The carrying handle of a pool cleaner has a grip between two equal arms; this is the arm. It lives in sun and pool water, and 20,000 are needed a year.

Datum: the pivot axis, and the outer face of a 14 mm spacer on it. An M6 x 55 bolt runs through the arm and spacer to a nut 24.6 to 29.8 mm inboard. The spacer has a cross slot, 3.2 wide and 1.7 deep, to stop the arm turning on it. The bolt is driven from outside with a 10 mm socket.

The grip's axis lies 212 mm above the pivot. The grip is a hollow shell in two halves that close round the arm. Its end face is 5.8 mm inboard, 2.5 thick, with a 26.3 mm square opening.

A separate cover clips on outside by four legs, 6 mm wide, 38 and 106 mm above the pivot. Lifted at one end, the handle puts 200 N on one arm. Folded by 100°, the arm passes a body that reaches almost to the datum face.

Strength is not what sizes this arm. Where it enters the grip, a hollow 26 mm square with 2.5 mm walls sees only a few MPa from 200 N. Moulding, knocks and looks set the rest. ASA stands the sun.

The arm is an open channel, 50 mm wide and about 21 deep, so its walls stay even. It bows outward on a radius of 1 m, which keeps it off the body when folded.

At the top, the square neck stops the arm turning in the grip, and a 34 mm collar behind it is trapped when the halves close. No screw is needed there.

At the pivot, a boss carries the bolt's head 22.2 mm outside the spacer, which brings the bolt's tip just past the nut. A rib 3 mm wide on its inner face enters the spacer's slot. Four catches for the cover are formed by pins through windows in the floor, and four cross ribs support the cover.

The model, in FreeCAD:

```python
"""Arm, upright: x points outboard and z up. The pivot axis lies along x at y = 0, z = 188; the spacer's outer face is at x = 204.8."""

import math
import FreeCAD as App
import Part
from FreeCAD import Vector

BOTH = (1, -1)
THIN = 2.5
DRAFT = 1
FINE_DRAFT = 0.65
SHUT_OFF = 3.5
WALL_R, RIB_R = 1.5, 0.9  # inside corners of the mouldings: between walls, and at the roots of ribs and bosses
CLEAR = {3.5: 3.9, 4.2: 4.6, 4: 4.5, 6: 6.4}
PIVOT_Z, GRIP_Z, ARM_W, ARM_X, ARM_T, ARM_BOW, ARM_BOW_Z, ARM_CROWN, ARM_CROWN_R = 188, 400, 50, 213, 21, 1000, 288, 2, 120
ARM_PAD_X = 204.8
BOLT_X = 227
SNAP_Z = (226, 294)
SNAP_DEPTH = 8
SPACER_D = 14
DOG = (3, 1.5)
GRIP_END = 199
NECK, NECK_R, COLLAR_D, SHOULDER_D = 26, 0.6, 34, 40
DIAGONAL = Vector(1, 1, 1)  # a third of a turn about it takes x to y, y to z and z to x


def tan(degrees):
    return math.tan(math.radians(degrees))


def boss(d, start, end, spots=((0, 0),), draft=DRAFT):
    """Round posts along x at spots (y, z), d across at start and drawing in toward end."""
    h = abs(end - start)
    post = Part.makeCone(d / 2, d / 2 - h * tan(draft), h, Vector(0, 0, start), Vector(0, 0, end - start))
    post = post.rotated(Vector(0, 0, 0), DIAGONAL, 120)
    return [post.translated(Vector(0, y, z)) for y, z in spots]


def rounded(w, h, r, level):
    """A rectangle with round corners, or a slot where they meet."""
    x, y = w / 2 - r, h / 2 - r
    if x > 0.005:
        corners = [(x, y, 0, 90), (-x, y, 90, 180), (-x, -y, 180, 270), (x, -y, 270, 360)]
    else:
        corners = [(0, y, 0, 180), (0, -y, 180, 360)]
    arcs = [Part.makeCircle(r, Vector(u, v, level), Vector(0, 0, 1), a, b) for u, v, a, b in corners]
    edges = []
    for arc, following in zip(arcs, arcs[1:] + arcs[:1]):
        side = Part.LineSegment(arc.valueAt(arc.LastParameter), following.valueAt(following.FirstParameter))
        edges += [arc, side.toShape()]
    return Part.Wire(edges)


def pad(w, h, start, end, spots=((0, 0),), r=0, draft=DRAFT):
    """Ribs, lugs and pockets along x at spots (y, z), w x h at start and drawing in toward end."""
    d = abs(end - start) * tan(draft)
    if r:
        solid = Part.makeLoft([rounded(w, h, r, start), rounded(w - 2 * d, h - 2 * d, r - d, end)], True, True)
        solid = solid.rotated(Vector(0, 0, 0), DIAGONAL, 120)
    else:
        (x1, w1, h1), (x2, w2, h2) = sorted([(start, w, h), (end, w - 2 * d, h - 2 * d)])
        solid = Part.makeWedge(-h1 / 2, x1, -w1 / 2, -w2 / 2, -h2 / 2, h1 / 2, x2, w1 / 2, w2 / 2, h2 / 2)
        solid = solid.rotated(Vector(0, 0, 0), DIAGONAL, 240)
    return [solid.translated(Vector(0, y, z)) for y, z in spots]


def inside_corners(part, least=30):
    """The edges along which two faces of the part meet in a hollow corner, turning by more than the least angle."""
    solid, corners = part.Solids[0], []
    for edge in solid.Edges:
        faces = solid.ancestorsOfType(edge, Part.Face)
        if len(faces) != 2:
            continue
        middle = edge.valueAt((edge.FirstParameter + edge.LastParameter) / 2)
        normal, other = [face.normalAt(*face.Surface.parameter(middle)) for face in faces]
        if math.degrees(normal.getAngle(other)) > least:
            # square to the corner's bisector there is material only if the corner is hollow
            if solid.isInside(middle + (normal - other) * 0.05, 1e-6, False):
                corners.append(edge)
    return corners


BOW_X = ARM_X - ARM_BOW  # the arms are bowed about an axis along y
ARM_MIDDLE, ARM_L = [(0, (PIVOT_Z + GRIP_Z) / 2)], GRIP_Z - PIVOT_Z + ARM_W
SNAP_Y = ARM_W / 2 - THIN - 0.2


def bow(depth):
    """All that lies inboard of the arm's inner face, moved out by depth."""
    return Part.makeCylinder(ARM_BOW + depth, 200, Vector(BOW_X, -100, ARM_BOW_Z), Vector(0, 1, 0))


def bow_x(z, depth):
    return BOW_X + math.sqrt((ARM_BOW + depth) ** 2 - (z - ARM_BOW_Z) ** 2)


def cover_bow(depth):
    """All that lies inboard of the arm cover's crowned face, moved in by depth."""
    x, half = ARM_X + ARM_T + ARM_CROWN - depth, ARM_W / 2 + 3
    edge = x - half ** 2 / (2 * ARM_CROWN_R)
    start, end = Vector(edge, -half, ARM_BOW_Z), Vector(edge, half, ARM_BOW_Z)
    crown = Part.Arc(start, Vector(x, 0, ARM_BOW_Z), end).toShape()
    back = Part.makePolygon([end, Vector(x - 60, half, ARM_BOW_Z), Vector(x - 60, -half, ARM_BOW_Z), start])
    section = Part.Wire([crown] + back.Edges)
    sections = [section.rotated(Vector(BOW_X, 0, ARM_BOW_Z), Vector(0, 1, 0), turn) for turn in range(-10, 11, 5)]
    return Part.makeLoft(sections, True, False, False, 8)


def arm_body(inset):
    body = pad(ARM_W - 2 * inset, ARM_L - 2 * inset, 238, 195, ARM_MIDDLE, ARM_W / 2 - inset, FINE_DRAFT)[0]
    body = body.cut(bow(inset))
    inner = min(body.Faces, key=lambda face: face.CenterOfMass.x)
    return body.makeFillet(max(3.5 - inset, WALL_R), inner.Edges)


def stub_room():
    """The hollow of the arm's stub, which the grip closes on."""
    return (boss(SHOULDER_D - 2 * THIN, 212, GRIP_END + 0.3 + THIN, top)
            + pad(NECK - 2 * THIN, NECK - 2 * THIN, 205, GRIP_END - 2 * THIN - 1, top, THIN))


def snap_windows():
    """Each leans on the three sides where its pin shuts on the core; the fourth lies in the arm's wall."""
    windows = []
    for z, s in ((z, s) for z in SNAP_Z for s in BOTH):
        face, catch = bow_x(z, 0), bow_x(z, SNAP_DEPTH)
        window = pad(8, 7.9, face - 1, catch, [(s * (SNAP_Y - 1.3), z)], draft=SHUT_OFF)[0]
        windows.append(window.common(pad(8, 10, 200, catch, [(s * (SNAP_Y - 3.4), z)], draft=FINE_DRAFT)[0]))
    return windows


top, pivot = [(0, GRIP_Z)], [(0, PIVOT_Z)]

# the cover rests on the ribs
ribs = Part.makeCompound(pad(ARM_W - 3, 2.2, 205, 236, [(0, z) for z in (PIVOT_Z, 258, 330, 370)], draft=FINE_DRAFT))
ribs = ribs.cut(bow(THIN / 2))
ribs = ribs.common(cover_bow(THIN + 0.05))
ribs = ribs.cut(pad(17, 17, BOLT_X, 240, pivot, draft=-DRAFT)[0])  # room for a 10 mm socket

arm = arm_body(0).common(bow(ARM_T))
arm = arm.fuse(boss(SHOULDER_D, 209, GRIP_END + 0.3, top) + pad(NECK, NECK, GRIP_END + 1, GRIP_END - 4, top, 5, 0))
arm = arm.fuse(boss(COLLAR_D, GRIP_END - THIN - 0.3, GRIP_END - 2 * THIN - 0.3, top)).removeSplitter()  # trapped in the grip
arm = arm.makeFillet(NECK_R, inside_corners(arm))
arm = arm.cut([arm_body(THIN)] + stub_room())
arm = arm.makeFillet(RIB_R, inside_corners(arm))
arm = arm.fuse(boss(SPACER_D, ARM_PAD_X + 4.5, BOLT_X, pivot, FINE_DRAFT) + boss(SPACER_D + 1, ARM_PAD_X + 4.5, ARM_PAD_X, pivot))
arm = arm.fuse(ribs.Solids).removeSplitter()
arm = arm.makeFillet(RIB_R, [edge for edge in inside_corners(arm) if edge.Length > 10])
arm = arm.fuse(pad(DOG[0], SPACER_D - 1, ARM_PAD_X, ARM_PAD_X - DOG[1], pivot))
for z in SNAP_Z:  # catches for the cover, moulded through the windows
    arm = arm.fuse(pad(3, 6.5, bow_x(z, SNAP_DEPTH), bow_x(z, SNAP_DEPTH + THIN), [(s * (SNAP_Y + 0.4), z) for s in BOTH], draft=10))
arm = arm.cut(snap_windows() + boss(CLEAR[6] - 0.2, BOLT_X, 200, pivot, -FINE_DRAFT)).removeSplitter()

result = arm
Part.show(result)
```
